- Hinges a rocking wheel arm under the steel floor plate of an indoor delivery robot.
- Datum: the plate's flat underside. The hinge pin lies 44 mm below it, across the direction of travel. It is 10 mm in diameter, and the clips at its ends are 36.2 mm apart, inside to inside.
- The arm measures 27 mm over its bush flanges. It rocks 5 degrees each way and, within 25 mm fore and aft of the pin, rises up to 29 mm above the pin's axis.
- Worst load, with the robot tipped onto one arm: 900 N through the pin, plus 31 N·m that tilts the arm sideways.
- The pin's direction sets the wheel's toe, so it must not shift in service.
- Floors are mopped wet.
- 4,000 a year.

The pin needs support on both sides of the arm, so this is a U: a web on the plate and two cheeks. At 4,000 a year a stamping die pays, and 4 mm mild steel does the job. The cheeks stand 27.7 mm apart inside, 0.7 mm more than the arm, and 35.7 mm outside, just within the clips.

The tilting moment is the larger load. Over cheek centres 31.7 mm apart, 31 N·m makes 980 N. With half of the 900 N that is 1,430 N on one cheek, or 1,430 / (10 x 4) = 36 MPa in its hole. The cheeks taper from 50 mm at the web to 22 mm at the tip.

Bending scatters holes, so the pin holes are finished in line after it. Two M6 screws clamp the web. They have clearance, so two 4 mm spring pins, 38 mm apart, fix the toe. Zinc plating keeps off rust.

The part in OpenSCAD (millimetres):

```openscad
// Pivot bracket, drawn upside down: the plate's underside is z = 0, z points down, and the hinge pin runs along x.

$fn = 96;

SIDES = [-1, 1];
PLATE_Z = 84;
PIVOT_Z = 40;
PIVOT_D = 10;
FORK_T = 4;
FORK_W = 35.7;
FORK_L = 50;
FORK_BOLTS = 16;
FORK_HOLE = 6.6;
FORK_PIN_D = 4;
FORK_PINS = 38;  // two pins set each wheel's toe
K_FACTOR = 0.38;

eps = 0.1;
eye = PLATE_Z - PIVOT_Z;
top = eye + 11;
shoulder = 14 + 2 * FORK_T - allowance(FORK_T) / 2;  // where the sides start to taper

function allowance(t, angle = 90) = PI * abs(angle) / 180 * t * (1 + K_FACTOR);

function unit(v) = v / norm(v);

// The arc that rounds corner b between a and c, counterclockwise.
function arc(a, b, c, r, n = 24) =
    let (
        u = unit(a - b),
        v = unit(c - b),
        half = acos(u * v) / 2,
        centre = b + unit(u + v) * r / sin(half),
        start = atan2(u.x, -u.y),
        turn = 180 - 2 * half
    )
    [for (i = [0:n]) centre + r * [cos(start + turn * i / n), sin(start + turn * i / n)]];

// An outline through corners x, y; a third number rounds that corner.
module outline(corners) {
    n = len(corners);
    xy = [for (c = corners) [c[0], c[1]]];
    polygon([
        for (i = [0:n - 1])
            each len(corners[i]) > 2
                ? arc(xy[(i + n - 1) % n], xy[i], xy[(i + 1) % n], corners[i][2])
                : [xy[i]]
    ]);
}

// An upright shape of width w and height h, its two lower corners rounded.
module trough(w, h, r) {
    hull() {
        for (s = SIDES)
            translate([s * (w / 2 - r), r])
                circle(r);
        translate([-w / 2, r])
            square([w, h - r]);
    }
}

// The bent sheet, seen along y.
module channel() {
    difference() {
        trough(FORK_W, top + 1, 2 * FORK_T);
        translate([0, FORK_T])
            trough(FORK_W - 2 * FORK_T, top + 1, FORK_T);
    }
}

// The bracket's silhouette, seen along x.
module side() {
    outline([
        [-FORK_L / 2, -1],
        [FORK_L / 2, -1],
        [FORK_L / 2, shoulder, 5],
        [11, top, 6],
        [-11, top, 6],
        [-FORK_L / 2, shoulder, 5]
    ]);
}

module sheet_pivot_bracket() {
    difference() {
        intersection() {
            rotate([90, 0, 0])
                linear_extrude(FORK_L + 2, center = true)
                    channel();
            rotate([90, 0, 90])
                linear_extrude(FORK_W + 2, center = true)
                    side();
        }

        translate([0, 0, eye])
            rotate([0, 90, 0])
                cylinder(d = PIVOT_D, h = FORK_W + 2 * eps, center = true);

        for (s = SIDES) {
            translate([0, s * FORK_BOLTS / 2, -eps])
                cylinder(d = FORK_HOLE, h = FORK_T + 2 * eps);
            translate([0, s * FORK_PINS / 2, -eps])
                cylinder(d = FORK_PIN_D, h = FORK_T + 2 * eps);
        }
    }
}

sheet_pivot_bracket();
```
